This wheel drives one rubber track of a yard robot, in mud, snow and grit. All positions are from the track's middle plane and the wheel's axis.

- Track: the cords run at 97 mm radius and the inner face at 93 mm. Two rows of lugs, ten to a turn in each, are staggered by half a pitch. They start 13 mm from the middle and reach in to 80 mm radius. A lug is about 12 mm thick at its foot and 4 mm at its tip, and gets lower outward.
- Hub: steel, with a 34 mm spigot and a 66 mm flange whose face is 10 mm inboard. Five M6 threads lie on a 52 mm circle. A steel ring spreads the screw heads' force.
- Bearing housing: fixed, 60 mm in diameter, ends 23 mm inboard.
- Track frame: a fixed steel plate, whose inner face is 29 mm outboard, overlaps part of the wheel's side, from 47 mm off the axis outward.

Peak torque is 82 N m, either way. The track may pull with 1.85 kN across the axis. Quantity: 6,000 a year.

At 6,000 a year, with twenty pockets in each, moulding is the clear process. Glass-filled nylon PA6-GF30 is tough and does not rust.

Each side has ten pockets, turned by 18° against the other side's, to suit the staggered lugs. They are open at the side, so the two tool halves part at the 4 mm web and need no slides. The pocket walls are about 3.5 mm thick and drafted by 0.7°. The pockets leave about 3 mm beside a lug at the running face and 2 mm under its tip.

The middle 24 mm of the rim stays whole, and the track's inner face runs on it. The wheel is 54 mm wide, which catches the high part of each lug and leaves 2 mm to the track frame.

The boss is 20 mm thick to fill the clamp, but cored into two rings, five screw bosses and spokes, so that it has no thick lumps to sink. Ten ribs a side carry the torque from there to the pockets. The hollow side leaves room for the bearing housing.

CAD program (FreeCAD, mm):

```python
"""Sprocket."""

import math
import FreeCAD as App
import Part
from FreeCAD import Vector

CLEAR = {3: 3.4, 4: 4.5, 5: 5.5, 6: 6.6, 8: 9}  # clearance holes for metric screws
WHEEL_R = 93
WHEEL_RIM = 24
WHEEL_WEB = 4
TEETH = 10
SPROCKET_WIDTH, POCKET = 54, [(78, 5), (104, 9.5)]
HUB_D = 34
HUB_FLANGE = 66
HUB_SCREWS = (52, 5)
SPROCKET_BOSS = 20

ORIGIN, X, Z = Vector(0, 0, 0), Vector(1, 0, 0), Vector(0, 0, 1)


def about_x(points, at=0):
    return [(u, at + v) for u, v in points] + [(u, at - v) for u, v in reversed(points)]


def beside(points, by):
    """The corners of a closed line that runs parallel to points, by so much to their left."""
    corners, out = [Vector(u, v, 0) for u, v in points], []
    for k, corner in enumerate(corners):
        before = (corner - corners[k - 1]).normalize()
        after = (corners[(k + 1) % len(corners)] - corner).normalize()
        shift = (before + after) * (by / (1 + before.dot(after)))
        out.append((corner.x - shift.y, corner.y + shift.x))
    return out


def outline(z, points, radius=0, inset=0):
    """A polygon at z, moved in by inset, with round corners."""
    clockwise = sum(a[0] * b[1] - a[1] * b[0] for a, b in zip(points, points[1:] + points[:1])) < 0
    corners = [Vector(u, v, z) for u, v in beside(points[::-1] if clockwise else points, inset)]
    if not radius:
        return Part.makePolygon(corners + corners[:1])
    arcs = []
    for k, corner in enumerate(corners):
        back = (corners[k - 1] - corner).normalize()
        ahead = (corners[(k + 1) % len(corners)] - corner).normalize()
        half_angle = back.getAngle(ahead) / 2
        reach = radius / math.tan(half_angle)
        middle = (back + ahead).normalize() * (radius / math.sin(half_angle) - radius)
        arcs.append((corner + back * reach, corner + middle, corner + ahead * reach))
    edges = []
    for k, arc in enumerate(arcs):
        edges.append(Part.Arc(*arc).toShape())
        edges.append(Part.LineSegment(arc[2], arcs[(k + 1) % len(arcs)][0]).toShape())
    return Part.Wire(edges)


def tapered(z, points, length, radius=0, inset=0, taper=0.7):
    """A block that starts on the outline at z and narrows by taper along its length."""
    narrower = abs(length) * math.tan(math.radians(taper))
    end_radius = radius - narrower if radius else 0
    return Part.makeLoft([outline(z, points, radius, inset), outline(z + length, points, end_radius, inset + narrower)], True, True)


def turned(points):
    """Half a section, as (diameter, z), revolved about z."""
    corners = [Vector(d / 2, 0, z) for d, z in points]
    return Part.Face(Part.makePolygon(corners + corners[:1])).revolve(ORIGIN, Z, 360)


def on_circle(d, count, first=0, centre=(0, 0)):
    return [(centre[0] + d / 2 * math.cos(a), centre[1] + d / 2 * math.sin(a)) for a in (math.radians(first + 360 * k / count) for k in range(count))]


def around(shape, count, first=0):
    return [shape.rotated(ORIGIN, Z, first + 360 * k / count) for k in range(count)]


def span(u0, u1, v0, v1):
    return [(u0, v0), (u1, v0), (u1, v1), (u0, v1)]


def make_sprocket():
    half, r, rim = SPROCKET_WIDTH / 2, WHEEL_R - 0.1, WHEEL_R - 4
    web = WHEEL_WEB / 2
    drum = Part.makeCone(r, r - 0.3, half)

    tooth_walls = around(tapered(0, about_x(POCKET), half, 6, -3.8), TEETH, 180 / TEETH)

    rim_ring = turned([(2 * rim, 0), (230, 0), (230, WHEEL_RIM / 2), (2 * rim + 0.6, WHEEL_RIM / 2), (2 * rim, web)])
    pocket = tapered(half + 1, about_x(POCKET), -(half + 1 - web), 2.5, -0.3).cut(rim_ring)
    pockets = around(pocket, TEETH, 180 / TEETH)

    # hub and clamp ring grip its rings and spokes, from which the ribs run out
    top = SPROCKET_BOSS / 2
    boss = turned([(0, 0), (HUB_FLANGE + 0.3, 0), (HUB_FLANGE, top), (HUB_FLANGE - 5, top), (HUB_FLANGE - 5.3, 1), (HUB_D + 5.3, 1), (HUB_D + 5, top), (0, top)])
    post_r = 12.4 / 2
    spokes = [Part.makeCone(post_r, post_r - top * math.tan(math.radians(0.7)), top, Vector(x, y, 0)) for x, y in on_circle(*HUB_SCREWS)]
    for turn, half_wide in ((0, 3.5), (180 / HUB_SCREWS[1], 1.5)):  # through the screws' bosses, and between them
        spokes += around(tapered(0, span(HUB_D / 2, HUB_FLANGE / 2 - 1, -half_wide, half_wide), top), HUB_SCREWS[1], turn)
    boss = boss.multiFuse(spokes).removeSplitter()

    # one side of the wheel, hollow between the rim and the tooth walls
    slope = 0.3 / (WHEEL_RIM / 2 - web)
    hollow = Part.makeCone(rim, rim + half * slope, half, Vector(0, 0, web)).cut(tooth_walls)
    ribs = around(tapered(0, span(HUB_FLANGE / 2 - 1.5, POCKET[0][0] - 2, -1.5, 1.5), top), TEETH, 180 / TEETH)
    side = drum.cut(hollow).multiFuse(ribs).removeSplitter().cut(pockets)

    # the other side is turned by half a tooth
    other_side = side.rotated(ORIGIN, Z, 180 / TEETH).rotated(ORIGIN, X, 180)
    sprocket = side.multiFuse([other_side, boss, boss.mirror(ORIGIN, Z)]).removeSplitter()

    holes = [Part.makeCylinder((HUB_D + 0.2) / 2, SPROCKET_WIDTH, Vector(0, 0, -half))]
    holes += [Part.makeCylinder(CLEAR[6] / 2, SPROCKET_WIDTH, Vector(x, y, -half)) for x, y in on_circle(*HUB_SCREWS)]
    return sprocket.cut(holes).removeSplitter()


result = make_sprocket()
Part.show(result)
```
